This beam ties the two front arm brackets of a spraying quadcopter together. Datum: its middle on the hinge line; x left, y aft, z up, in mm.

- Brackets: flat faces at x ±194, each with four M5 screws at y 15.5 and −37, z ±24.5.
- Below, face z −30: leg mounts at x ±159, M4 at ±27 from there, y 5 and −4; bay ledge, M4 at x 0 and ±100, y −37.
- On top, face z 30: controller, M3 at x ±58, y 3 and −25; radio modules, M3 at x ±79 and ±125, y −11; antennas, M4 at x ±166, y 15.5.
- Behind, face y 21: cover, M4 at x ±80, z 24.2, rising 6.5° inward; cable grommets for 25 mm holes at x ±150, z 0.

The bay's wiring needs access from the front. Full thrust bends the beam by 191 N m. Spray reaches it. We need 2,000 a year.

Everything fastens to flat faces, and the wiring wants an open front, so a channel suits the job better than a box. It is extruded in 6061-T6, cut to 388 mm, drilled, tapped and anodised.

The section is 63.5 mm deep and 60 mm high, with 5 mm flanges and a 3 mm web at the back. An 11 mm square bead in each corner takes the M5 end threads, 16 mm deep. The front lower bead also holds the bay screws, and the upper rear bead the cover screws, where a 3 mm web would give too few threads.

The plain section's modulus is about 20,800 mm³, so 191 N m gives 9 MPa. At the ends the same moment acts over 49 mm between screw rows. That is 3.9 kN on two screws, or about 2 kN each.

The 25 mm cable holes lie at mid-height of the web, where bending stress is lowest.

The lower beads stand 6 mm above the flange between them, and the brackets close the ends. The beam sits 8° nose down, so without drains about 50 ml of spray would stay behind the front bead and over the leg screws' threads. Two 5 mm holes through the lower flange at x ±70, y −24, just behind the bay's ledge, let it out. At their edges the bending stress rises about threefold, to under 30 MPa, and 6061-T6 yields at about 275 MPa.

CAD program (CadQuery, mm):

```python
"""Front cross beam."""

import math

import cadquery as cq

SIDES = (1, -1)
DRAFT = 1.5
THREAD_PITCH = {4: 0.7, 5: 0.8}
HINGE_X, HINGE_Y, MID_Z, STEP = 238, 276, 538, 53
PITCH = 8
BEAM_X = 185
BEAM_W = 30
CROSS_H, CROSS_WEB, CROSS_FLANGE, CROSS_BEAD = 60, 3, 5, 11
CROSS_BACK, CROSS_LIP = 21, -42.5
WEB_X = BEAM_X + BEAM_W / 2 - HINGE_X
WEB_T = 6
CROSS_LENGTH = 2 * (HINGE_X + WEB_X - WEB_T)
PORTS = [(y, s * (CROSS_H - CROSS_BEAD) / 2) for y in (CROSS_BACK - CROSS_BEAD / 2, CROSS_LIP + CROSS_BEAD / 2) for s in SIDES]
GROMMET_X = 150
GROMMET_HOLE = 25
LEDGE_SCREW_X = (-100, 0, 100)
LEG_X_FRONT = 159
SOCKET_SCREWS = [(x * 27, y) for x in SIDES for y in (5, -4)]
NOSE_RIM = 600
FRONT_COVER_BACK = [(0, -252), (89, -252), (176, -196), (260, -196)]
STUB_X = 166
BACK_GAP, BACK_RISE = 3, 130  # so high over its rim, a cover's leaning back wall lies this gap inside its plan
SKIRT_SCREW_X = 80
SKIRT_SCREW_DROP = 112
SKIRT_GRIP = 6.2
DRAIN_D, BEAM_DRAIN = 5, (70, -24)  # a pair in the lower flange, between the front bead and the leg screws
MODULE_Y, MODULE_X, MODULE_SCREWS = -11, 102, 46
CONTROLLER_SCREWS = [(x * 58, y * 14) for x in SIDES for y in SIDES]

NOSE = cq.Location((0, -HINGE_Y, MID_Z + STEP), (1, 0, 0), PITCH)
SKIRT = cq.Location((0, FRONT_COVER_BACK[0][1] - BACK_GAP, NOSE_RIM + BACK_RISE), (1, 0, 0), DRAFT)


def tapped(place, size, depth, run_out=3.5):
    """A blind tapped hole down the place's -z; the drill's point comes on top of its depth."""
    r = round(size - THREAD_PITCH[size] + 0.01, 1) / 2
    deep = depth + run_out * THREAD_PITCH[size]
    profile = [(0, 0), (size / 2, 0), (size / 2, -depth), (r, -depth), (r, -deep), (0, -deep - 0.6 * r)]
    tool = cq.Workplane("XZ").polyline(profile).close().revolve(360, (0, 0, 0), (0, 1, 0))
    return tool.val().moved(place)


def cross_section():
    """A channel that opens toward its bay, with a bead in each corner for the end screws."""
    top, bead, flange = CROSS_H / 2, CROSS_H / 2 - CROSS_BEAD, CROSS_H / 2 - CROSS_FLANGE
    upper = [(CROSS_BACK, top, 1), (CROSS_LIP, top, 1), (CROSS_LIP, bead, 2), (CROSS_LIP + CROSS_BEAD, bead, 3), (CROSS_LIP + CROSS_BEAD, flange, 2),
             (CROSS_BACK - CROSS_BEAD, flange, 2), (CROSS_BACK - CROSS_BEAD, bead, 3), (CROSS_BACK - CROSS_WEB, bead, 2)]
    return upper + [(y, -z, r) for y, z, r in reversed(upper)]


section = cross_section()
beam = cq.Workplane("YZ").polyline([(y, z) for y, z, _ in section]).close().extrude(CROSS_LENGTH / 2, both=True)
for radius in (1, 2, 3):
    corners = [(y, z) for y, z, r in section if r == radius]
    beam = (
        beam.edges("|X")
        .filter(lambda e: any(math.hypot(e.Center().y - y, e.Center().z - z) < 0.01 for y, z in corners))
        .fillet(radius)
    )

# Through the back web
grommets = (
    cq.Workplane("XZ", origin=(0, CROSS_BACK, 0))
    .pushPoints([(s * GROMMET_X, 0) for s in SIDES])
    .circle(GROMMET_HOLE / 2)
    .extrude(12)
)

# Through the lower flange and its front bead
below = cq.Workplane("XY", origin=(0, 0, -CROSS_H / 2))
leg_screws = below.pushPoints([(s * LEG_X_FRONT + x, y) for s in SIDES for x, y in SOCKET_SCREWS]).circle(4 / 2).extrude(8)
ledge_screws = below.pushPoints([(x, PORTS[2][0]) for x in LEDGE_SCREW_X]).circle(4 / 2).extrude(13)
drains = below.pushPoints([(s * BEAM_DRAIN[0], BEAM_DRAIN[1]) for s in SIDES]).circle(DRAIN_D / 2).extrude(CROSS_FLANGE + 2)

# Through the upper flange
module_screws = (
    cq.Workplane("XY", origin=(0, MODULE_Y, CROSS_H / 2))
    .pushPoints(CONTROLLER_SCREWS + [(m * MODULE_X + s * MODULE_SCREWS / 2, 0) for m in SIDES for s in SIDES])
    .circle(3 / 2)
    .extrude(-7)
)

for tool in (grommets, leg_screws, ledge_screws, drains, module_screws):
    beam = beam.cut(tool)

# Blind holes in the beads: end screws, antennas, skirt screws
blind = [tapped(cq.Location((s * CROSS_LENGTH / 2, y, z), (0, 1, 0), s * 90), 5, 16) for s in SIDES for y, z in PORTS]
blind += [tapped(cq.Location((s * STUB_X, PORTS[0][0], CROSS_H / 2)), 4, 7) for s in SIDES]
blind += [
    tapped(NOSE.inverse * SKIRT * cq.Location((s * SKIRT_SCREW_X, -SKIRT_GRIP, -SKIRT_SCREW_DROP), (1, 0, 0), -90), 4, 7, 2)
    for s in SIDES
]
for tool in blind:
    beam = beam.cut(cq.Workplane(obj=tool))

result = beam
```
